A scale's load cell is bolted at each end to a cast frame. Something has to sit in each joint so that the frame touches the cell only where it is bolted.
- Datum: centre of the bolt pattern. Four M8 screws pass at (±19, ±14) mm.
- The cell is 60 mm wide. Its end face is at y 25; its thinned, bending part begins at y -26 and must stay free.
- A gauge cover 1.5 mm high begins at y -28.5, and the frame's seat can reach over it. The cell moves by up to 0.6 mm there.
- Load: 4,415 N, with a moment of 287 Nm about x; or, from a load behind the scale's centre, 2,943 N with 515 Nm.
- The joint must not settle, or the zero drifts. Damp air.
- Two per scale, 40,000 a year.

Thickness comes first: 1.5 mm of gauge cover and 0.6 mm of movement have to fit under the frame, so 3 mm leaves 0.9 mm.

The plate is 60 mm wide like the cell and 48 mm long. That stops 2 mm short of the bending part and 1 mm short of the cell's end. The larger moment presses its edges with about 515,000 / (60 x 48² / 6) = 22 MPa, which mild steel carries without settling.

I punch it from DC01 sheet, with 9 mm holes for the M8 screws. The least web, from hole to edge, is 5.5 mm, nearly twice the thickness, so the holes stay round. Tumbling takes off the burrs, which would otherwise tilt the cell on its seat, and zinc plating keeps rust out of the joint.

The part in OpenSCAD (millimetres):

```openscad
// Spacer.

$fn = 96;

CELL_W = 60;
CELL_SCREW_X = 19;
CELL_SCREW_YS = [51, 79];
SEAT_Y = (CELL_SCREW_YS[0] + CELL_SCREW_YS[1]) / 2;
SPACER_L = 48;
SPACER_R = 3;
SPACER_T = 3;
M8_CLEAR = 9;
LIVE_SCREWS = [for (x = [-CELL_SCREW_X, CELL_SCREW_X], y = CELL_SCREW_YS) [x, y]];
eps = 0.01;

module spacer() {
    difference() {
        linear_extrude(SPACER_T)
            offset(r = SPACER_R)
                offset(delta = -SPACER_R)
                    square([CELL_W, SPACER_L], center = true);

        for (p = LIVE_SCREWS)
            translate([p[0], p[1] - SEAT_Y, -eps])
                cylinder(d = M8_CLEAR, h = SPACER_T + 2 * eps);
    }
}

spacer();
```
